Here is the part that gets a combat robot under its opponents. It hangs on a hinge at a front corner, falls by its own weight and scrapes along the floor.

From the hinge's axis, 7.3 above the floor:
- It lies on two supports whose flat tops are 4.5 above the axis. They stand from 7.3 to 16.7 on either side of the middle and reach 23.8 ahead.
- M3 threads in them lie at ±12.45, 2.1 ahead.
- Between them is a fixed eye, 14.2 wide, with ribs rising behind it. A flat on the eye, up to 8 ahead, is the lower stop.
- The edge should meet the floor at a slope of about 24°.
- There is room for 21 to either side of the middle.

It must slip under a 2 mm gap, carry 15 N and take direct hits. Six a year.

Scraping and hits ask for hard, tough steel, so the blade is cut by laser from 2 mm wear plate of 450 HB. It is then ground, zinc plated and, within four hours, baked at about 200 °C for some 16 hours. Plating leaves hydrogen in steel this hard, and a blade that isn't baked could crack under a hit. The plate keeps its hardness up to about 250 °C.

It reaches 27.8 mm ahead of the axis, which puts the edge on the floor at 24°. A bevel 12 mm long thins it from 2 to 0.25 mm. That slips under a 2 mm gap easily, and the small land chips less than a knife edge would.

At 34 mm wide it covers both supports. A notch of 15.6 mm clears the eye by 0.7 mm at either side and ends 3 mm ahead of the axis, so the blade still lands on the stop's flat.

Two 3.3 mm holes take the screws. The heel runs 1.3 mm behind the axis, which leaves 1.75 mm of steel behind each hole.

The part in CadQuery (millimetres):

```python
"""Blade. Lying flat, its underside on z = 0 and its edge toward -y."""

import cadquery as cq

LEFT, RIGHT = 1, -1
SIDES = (LEFT, RIGHT)
CLEARANCE = {2: 2.3, 2.5: 2.8, 3: 3.3, 4: 4.4}
BLADE_WIDTH, BLADE_THICK, BLADE_HEEL, BLADE_REACH = 34, 2, 1.3, 27.8
BLADE_BEVEL, BLADE_LAND = 12, 0.25
BLADE_NOTCH_WIDTH, BLADE_NOTCH_END = 15.6, 3
BLADE_SCREW_X, BLADE_SCREW_AHEAD = 12.45, 2.1


def blade_corners():
    half, notch = BLADE_WIDTH / 2, BLADE_NOTCH_WIDTH / 2
    right = [(half, -BLADE_REACH), (half, BLADE_HEEL), (notch, BLADE_HEEL), (notch, -BLADE_NOTCH_END)]
    return right + [(-x, y) for x, y in right[::-1]]


bevel = (
    cq.Workplane("YZ")
    .polyline([(-BLADE_REACH, BLADE_LAND), (BLADE_BEVEL - BLADE_REACH, BLADE_THICK), (-BLADE_REACH, BLADE_THICK)])
    .close()
    .extrude(BLADE_WIDTH, both=True)
)

screw_holes = (
    cq.Workplane("XY")
    .pushPoints([(side * BLADE_SCREW_X, -BLADE_SCREW_AHEAD) for side in SIDES])
    .circle(CLEARANCE[3] / 2)
    .extrude(BLADE_THICK)
)

blade = cq.Workplane("XY").polyline(blade_corners()).close().extrude(BLADE_THICK).cut(bevel).cut(screw_holes)

result = blade
```
